Upper right housing of a ball launcher, between the lower shell and the hopper's neck. It needs a fingertip hold for steadying the machine. 3,000 a year, outdoors. Points are (y,z) in mm from the floor and the middle axis, front -y.

- Outer surface: superellipse plan, power 3.5; half-width/front/rear 134/183/173 at z338, 130/165/176 at z403, 122/142/169 at z435, 107/96/138 at z466.
- Lower seam: (-260,279) (-70,305) (80,366) (260,402).
- Side panel's upper edge: (-82,303) (-30,350) (108,370).
- Neck: half-width 110, y-138 to y151, corners 40.
- Front covers: half-width 59 up to z366, 56 from z375; barbed tabs at z324, z396. Rear cover: half-width 84, z334 to z429, with a screw ear at x94, (151,389).
- Frame at x112, 3.5 screws: (-5,338) (72,350).
- Hopper hinge lugs, 11.5 wide, at y-83 and y99, above z450; above z441 on the left half, which mirrors this one but is cut off at z453, where the hopper's left wall folds over it.

Nearly every edge here belongs to a neighbour, so the work lies in making one mouldable piece that touches none of them by accident. I use a UV-stabilised grade of PC-ABS, 2.2 mm thick, with a 0.3 mm gap along the lower seam. Plain PC-ABS yellows and turns brittle in sunlight.

Two lugs reach down behind the side panel to the frame's screws. At the front, slotted ribs with sprung blades take the covers' barbed tabs, as snaps need no access from outside. The rear cover's screw sits at the bottom of a tapered well, because its ear lies far inside the skin.

The hold is a recess about 85 mm long and 5 mm deep at mid-height. The wall follows it inward, so the thickness stays even. Two 16 mm notches clear the hinge lugs. Where the skin runs out at the neck, the edge follows curves that leave a land of about 0.7 mm or more, since a feather edge would not fill. Along the side the curve peaks at z457.8. A peak at z461 would be too high: the outline's half-width there is 109.5, inside the neck opening's 110.4, so the skin would run out before the cut from about y-58 to y77. At front and rear the edge runs across the machine, where a cut drawn in the side view can't follow it, so two curves in the front view trim it there. A small flat on the side takes the sprue.

The part in CadQuery (millimetres):

```python
"""Right shoulder, of UV-stabilised PC-ABS."""

import math
import cadquery as cq

WALL, COVER_T = 2.5, 2.2  # mouldings; shoulders, side panels and doors
DRAFT = 1.0  # degrees
RIB_DRAFT = 0.6
SHUT_OFF = 4  # degrees, of edges along which a mould's halves meet
SEAM = 0.3  # gap between neighbouring covers
CLEAR = {2.2: 2.6, 2.9: 3.3, 3: 3.4, 3.5: 3.9, 4: 4.5, 4.2: 4.6}
BOSS = {2.2: 5, 2.9: 6.4, 3.5: 7.4, 4.2: 8.6}
SKIN = [(42, 134, 195, 196), (60, 134, 195, 195), (90, 134, 195, 188), (130, 134, 194, 176), (170, 134, 193, 166), (230, 134, 192, 163), (290, 134, 188, 167),
        (338, 134, 183, 173), (378, 133, 173, 176), (403, 130, 165, 176), (420, 127, 156, 174), (435, 122, 142, 169), (448, 116, 124, 160), (466, 107, 96, 138)]
FULL = 3.5  # how square the body's plan is
SKIRT_Z, SPRUE_FLAT_X = 31, 133.7
LOWER = [(-260, SKIRT_Z), (260, SKIRT_Z), (260, 402), (80, 366), (-70, 305), (-260, 279)]  # side view of the frosted shells' share of the body
PANEL = [(-82, 119, 8), (-51, 88, 8), (108, 88, 10), (108, 370, 12), (-30, 350, 14), (-82, 303, 10)]
RIB_Y, RIB_Z = (-5, 72), (80, 122, 196, 244, 318)  # ribs of the uprights
GRIP = [(-24, 411, 4), (-15, 405, 4), (54, 415, 6), (72, 449, 4), (-21, 446, 4)]
GRIP_X = ((408, 124.5), (448, 114))  # height and x of the grip's floor
BEZEL = [(0, 72.3), (61, 73, 26), (59, 366, 36), (0, 366.7)]  # right half
PLATE = [(0, 374.3), (56, 375, 8), (56, 470), (0, 470)]
POD = [(0, 333.3), (84, 334, 14), (84, 416, 6), (72, 428, 6), (0, 428.7)]
POD_Y = 151
POD_SCREW_Z = 389
POD_EAR_X = 94
TAB_W, TAB_OUT, TAB_T, TAB_LAP = 8, 7, 2.4, 2.5
TAB_HEEL, TAB_BARB = 3, (4, 2, 1.4)  # the barb on a tab's back: from the cover's edge to its catch; width, length, height
CLASP, CLASP_PLAY = (10, 1.2), 0.2  # the sprung back of a fork, whose window takes that barb: width, thickness at its tip
CLASP_TIP, CLASP_ROOT, CLASP_SLIT = 6, 7.5, 1.2  # its tip and its root, on either side of the cover's edge; the slit that frees it
SHOULDER_TABS = [(59.2, 324), (56, 396)]  # edge and height of the tabs that the shells' forks hold
NECK_EDGE = [(-138, 432), (-136, 426.5), (-132, 425.3), (-126, 425), (-120, 425.5), (-112, 427.5), (-104, 431), (-95, 436), (-85, 441), (-75, 445),
             (-65, 449.5), (-55, 452.7), (-45, 455), (-35, 456.6), (-20, 457.6), (0, 457.8), (20, 457.7), (40, 457.1), (60, 455.1), (70, 453.4), (80, 451), (90, 447.5), (108, 439.5),
             (116, 435.5), (124, 432.5), (132, 431), (138, 431.5), (143, 433.5), (147, 437), (150, 444)]  # side view of the cut that trims the shoulder's upper edge to a land of about 0.7 or more
NECK_FRONT = [(50, 434.6), (56, 433.4), (63, 432), (70, 430.2), (80, 427.5), (86, 426.4), (94, 426)]  # front view of the cuts that do so where the edge runs across
NECK_REAR = [(-30, 453.4), (0, 454), (30, 453.4), (50, 451.4), (60, 449), (70, 444.9), (80, 440.1), (88, 436.8), (96, 435.8)]
LUG_W = 14
SHOULDER_LUGS = [(RIB_Y[0], 338), (RIB_Y[1], 350)]
UPRIGHT_X = 112
NECK = (110, -138, 151, 40)
FUNNEL_Z = (402, 422)
HOPPER_Y = 8
LUG_R = 6
SIDE_PIN_Z = {1: 457, -1: 448}
SIDE_LUG = (85, 96.5)


def tan(degrees):
    return math.tan(math.radians(degrees))


def both(half):
    """A whole outline from its right half, which runs upward from the middle line and back to it."""
    left = [(-c[0], *c[1:]) for c in half[::-1] if c[0]]
    ends = [c for c, near in ((half[0], half[1]), (half[-1], half[-2])) if not c[0] and c[1] == near[1]]
    return [c for c in half if c not in ends] + left


def rect(x, y, w, h, r=0):
    return [(x + a * w / 2, y + b * h / 2, r) for a, b in ((-1, -1), (1, -1), (1, 1), (-1, 1))]


def span(x0, x1, y0, y1, r=0):
    return rect((x0 + x1) / 2, (y0 + y1) / 2, abs(x1 - x0), abs(y1 - y0), r)


def outline(corners, inset=0.0, z=0.0):
    """Lines and arcs through corners (x, y, radius), anticlockwise, moved inward by inset."""
    if sum(a[0] * b[1] - a[1] * b[0] for a, b in zip(corners, corners[1:] + corners[:1])) < 0:
        corners = corners[::-1]
    points, turns, left = [cq.Vector(c[0], c[1], z) for c in corners], [], lambda v: cq.Vector(-v.y, v.x, 0)
    for k, c in enumerate(corners):
        come, go = (points[k] - points[k - 1]).normalized(), (points[(k + 1) % len(points)] - points[k]).normalized()
        apex, bend = points[k] + (left(come) + left(go)) * (inset / (1 + come.dot(go))), math.atan2(come.cross(go).z, come.dot(go))
        r = max(c[2] - math.copysign(1, bend) * inset, 0.3) if len(c) > 2 and c[2] else 0
        reach = r * math.tan(abs(bend) / 2)
        turns.append((apex - come * reach, apex + (go - come).normalized() * (r / math.cos(bend / 2) - r) if r else None, apex + go * reach))
    edges = []
    for (start, middle, end), following in zip(turns, turns[1:] + turns[:1]):
        if middle is not None:
            edges.append(cq.Edge.makeThreePointArc(start, middle, end))
        edges.append(cq.Edge.makeLine(end, following[0]))
    return cq.Wire.assembleEdges(edges)


def placed(solid, on):
    return cq.Workplane(obj=solid.moved(cq.Location(cq.Plane.named(on))))


def stack(corners, levels, on="XY"):
    """A solid through one outline at several (height, inset)."""
    return placed(cq.Solid.makeLoft([outline(corners, inset, z) for z, inset in levels], True), on)


def prism(corners, z0, z1, draft=0.0, on="XY"):
    """The outline from z0 to z1; it narrows on the way by its draft."""
    if draft:
        return stack(corners, [(z0, 0), (z1, abs(z1 - z0) * tan(draft))], on)
    return placed(cq.Solid.extrudeLinear(outline(corners, 0, z0), [], cq.Vector(0, 0, z1 - z0)), on)


def peg(at, x0, x1, d, draft=0.0):
    """A round boss or hole along x, d across at x0."""
    start, way, tall = cq.Vector(x0, *at), cq.Vector(x1 - x0, 0, 0), abs(x1 - x0)
    if draft:
        return cq.Workplane(obj=cq.Solid.makeCone(d / 2, d / 2 - tall * tan(draft), tall, start, way))
    return cq.Workplane(obj=cq.Solid.makeCylinder(d / 2, tall, start, way))


def block(x0, x1, y0, y1, z0, z1):
    return prism(span(x0, x1, y0, y1), z0, z1)


def skin_row(z):
    """Half width, front and rear at height z, on curves through SKIN that never overshoot."""
    rates = [[(v - u) / (b[0] - a[0]) for u, v in zip(a[1:], b[1:])] for a, b in zip(SKIN, SKIN[1:])]
    slopes = [rates[0], *([2 * p * q / (p + q) if p * q > 0 else 0 for p, q in zip(a, b)] for a, b in zip(rates, rates[1:])), rates[-1]]
    k = min(sum(row[0] <= z for row in SKIN), len(SKIN) - 1) - 1
    h = SKIN[k + 1][0] - SKIN[k][0]
    t = (z - SKIN[k][0]) / h
    return [(1 + 2 * t) * (1 - t) ** 2 * a + t * (1 - t) ** 2 * h * p + t * t * (3 - 2 * t) * b + t * t * (t - 1) * h * q for a, b, p, q in zip(SKIN[k][1:], SKIN[k + 1][1:], slopes[k], slopes[k + 1])]


def inset_row(z, inset):
    return [a - inset * math.hypot(1, (b - a) / 2) for a, b in zip(skin_row(z), skin_row(z + 2))]


def skin_y(x, z, inset=0.0):
    """How far the front lies from the pan axis."""
    half, front, _ = inset_row(z, inset)
    return (front - abs(x) * tan(DRAFT)) * (1 - abs(x / half) ** FULL) ** (1 / FULL)


def flank(half, front, rear, z):
    """The right half of a plan outline, front to rear, leaning in from the middle line by the draft."""
    fine = []
    for k in range(601):
        across, along = math.sin(k * math.pi / 600), -math.cos(k * math.pi / 600)
        x = half * abs(across) ** (2 / FULL) * (0 < k < 600)
        fine.append(cq.Vector(x, math.copysign(((front if along < 0 else rear) - x * tan(DRAFT)) * abs(along) ** (2 / FULL), along), z))
    run = [0]
    for a, b in zip(fine, fine[1:]):
        run.append(run[-1] + (b - a).Length)
    points = [fine[0]]
    for k in range(1, 18):
        s = run[-1] * k / 18
        i = sum(r <= s for r in run) - 1
        points.append(fine[i] + (fine[i + 1] - fine[i]) * ((s - run[i]) / (run[i + 1] - run[i])))
    points.append(fine[-1])
    tangents = [cq.Vector(way, tan(DRAFT), 0).normalized() * (run[-1] / 18) for way in (1, -1)]
    return cq.Edge.makeSpline(points, tangents=tangents, parameters=list(range(19)), scale=False)


def plan(half, front, rear, z, beyond):
    """The right half of a plan outline, closed at x = -beyond."""
    right = flank(half, front, rear, z)
    back = [right.endPoint(), *([cq.Vector(-beyond, rear, z), cq.Vector(-beyond, -front, z)] if beyond else []), right.startPoint()]
    return cq.Wire.assembleEdges([right, *(cq.Edge.makeLine(a, b) for a, b in zip(back, back[1:]))])


def skin(inset, beyond):
    """The body's right half as a solid, inset from its outer face."""
    low, high = SKIN[0][0], SKIN[-1][0] - 2
    heights = [low + (high - low) * k / 30 for k in range(31)]
    return cq.Workplane(obj=cq.Solid.makeLoft([plan(*inset_row(z, inset), z, beyond) for z in heights]))


def front_prism(half, way=-1, near=100):
    """What lies behind an outline of the front view (way -1) or the rear view (1)."""
    return prism(both(half), -way * near, -way * 220, on="XZ")


def neck_opening():
    half, front, rear, corner = NECK
    return prism(both([(0, front - 1.6), (half + 0.4, front - 0.4, corner), (half + 0.4, rear + 0.4, corner), (0, rear + 1.6)]), FUNNEL_Z[1] - 3, 500)


def lower_share(grown=0.0):
    return stack(LOWER, [(-10, -grown), (190, 200 * tan(RIB_DRAFT) - grown)], "YZ")


def panel_opening(start):
    return stack(PANEL, [(start, (134 - start) * tan(DRAFT)), (200, -66 * tan(DRAFT))], "YZ")


def front_openings():
    return [front_prism(BEZEL), front_prism(PLATE), front_prism(POD, way=1)]


def tab_depth(edge, z):
    """How far in front of the pan axis a cover's tab begins."""
    return min(skin_y(edge + TAB_OUT + 1, z + d, WALL) for d in (-TAB_W / 2, TAB_W / 2)) - 2


def forks(places):
    """Ribs inside a shell whose slots take those tabs."""
    found = []
    for edge, z in places:
        back = TAB_T - tab_depth(edge, z)
        web = prism(span(-220, back + 1, z - 0.8, z + 0.8), edge + 1, 110, -RIB_DRAFT, on="YZ")
        for wide, deep in ((TAB_T + 0.15, TAB_OUT - TAB_LAP + 0.3), (CLASP_SLIT, CLASP_ROOT)):
            web = web.cut(prism(span(back - wide, back + 2, z - 5, z + 5), edge + deep, edge, -RIB_DRAFT, on="YZ"))
        found.append(web)
    return found


def clasp_window(edge, z):
    """It is cored from the front, through the cover's opening."""
    wide, long, _ = TAB_BARB
    return prism(rect(edge - TAB_HEEL - CLASP_PLAY + long / 2, z, long, wide + 4 * CLASP_PLAY), tab_depth(edge, z) - TAB_T - 2, 220, -RIB_DRAFT, on="XZ")


def clasps(places):
    """The sprung backs of the forks. They keep the tabs from rocking, and snap over their barbs; a finger through the ball's opening in the front cover lifts them off."""
    (wide, thick), found = CLASP, []
    within = skin(COVER_T / 2, 2)
    for edge, z in places:
        tip, face = edge - CLASP_TIP, TAB_T + CLASP_PLAY - tab_depth(edge, z)
        blade = prism(span(face, face + thick, z - wide / 2, z + wide / 2), tip, 110, -RIB_DRAFT, on="YZ").intersect(within)
        lead_in = prism([(tip - 1, face - 0.5), (tip + 2, face - 0.5), (tip - 1, face + 1)], z - wide, z + wide)
        found.append(blade.cut(lead_in).cut(clasp_window(edge, z)))
    return found


def lugs(places):
    """Feet that reach into the side opening and are screwed to an upright."""
    found = []
    for y, z in places:
        reach = 19.5 if y < 0 else 18.5
        sections = []
        for out in (0, 28):
            lean, back = out * tan(SHUT_OFF), out * tan(RIB_DRAFT)
            half = LUG_W / 2 + lean
            sections.append(outline(span(y - half, y + half, z - 6 - lean, z + reach + back), 0, UPRIGHT_X + out))
        found.append(placed(cq.Solid.makeLoft(sections, True), "YZ"))
    return found


def grip(inset):
    (z0, x0), (z1, x1) = GRIP_X
    floor = lambda z: x0 + (x1 - x0) * (z - z0) / (z1 - z0) - inset
    bank = prism([(floor(380), 380), (150, 380), (150, 470), (floor(470), 470)], -100, 100, on="XZ")
    return stack(GRIP, [(108, 5 - inset), (136, -2 - inset)], "YZ").intersect(bank)


def lug_reliefs():
    low = SIDE_PIN_Z[-1] - LUG_R - 2
    return [prism(rect(HOPPER_Y + way * sum(SIDE_LUG) / 2, low + 30, 16, 60, 5), 100, 150, -DRAFT, on="YZ") for way in (-1, 1)]


def above_neck_edge(points, z0, z1, on):
    """What lies above a curve through points, in the side view or the front view."""
    return (
        cq.Workplane(on)
        .workplane(offset=z0)
        .spline(points)
        .lineTo(points[-1][0], 500)
        .lineTo(points[0][0], 500)
        .close()
        .extrude(z1 - z0)
    )


def cut_all(body, tools):
    for tool in tools:
        body = body.cut(tool)
    return body


def shoulder():
    well = (POD_Y, POD_SCREW_Z)
    inside = cut_all(skin(COVER_T, 2), [*forks(SHOULDER_TABS), *lugs(SHOULDER_LUGS), grip(COVER_T), peg(well, POD_EAR_X, 125, 10, -DRAFT)])
    lower = lower_share(SEAM).cut(block(UPRIGHT_X - 1, 150, RIB_Y[1] - LUG_W, RIB_Y[1] + LUG_W, RIB_Z[4], 400))
    shell = skin(0, 0).cut(inside).cut(lower).cut(grip(0)).cut(neck_opening())
    shell = cut_all(shell, lug_reliefs())
    shell = (
        shell.cut(above_neck_edge(NECK_EDGE, 0, 150, "YZ"))
        .cut(above_neck_edge(NECK_FRONT, 100, 220, "XZ"))
        .cut(above_neck_edge(NECK_REAR, -100, -220, "XZ"))
    )
    shell = cut_all(shell, [*front_openings(), panel_opening(UPRIGHT_X + WALL)])
    shell = cut_all(shell, [peg(lug, UPRIGHT_X - 1, UPRIGHT_X + 4, CLEAR[3.5]) for lug in SHOULDER_LUGS])
    shell = (
        shell.cut(peg(well, POD_EAR_X + 2, 130, 6, -DRAFT))
        .cut(peg(well, POD_EAR_X - 6, POD_EAR_X + 3, CLEAR[2.9]))
        .cut(peg(well, POD_EAR_X, 80, BOSS[2.9] + 1.2, -DRAFT))  # room for the rear pod's ear
        .cut(block(SPRUE_FLAT_X, 150, -80, 80, 300, 400))  # flat for the sprue
    )
    for clasp in clasps(SHOULDER_TABS):
        shell = shell.union(clasp)
    return shell


result = shoulder()
```
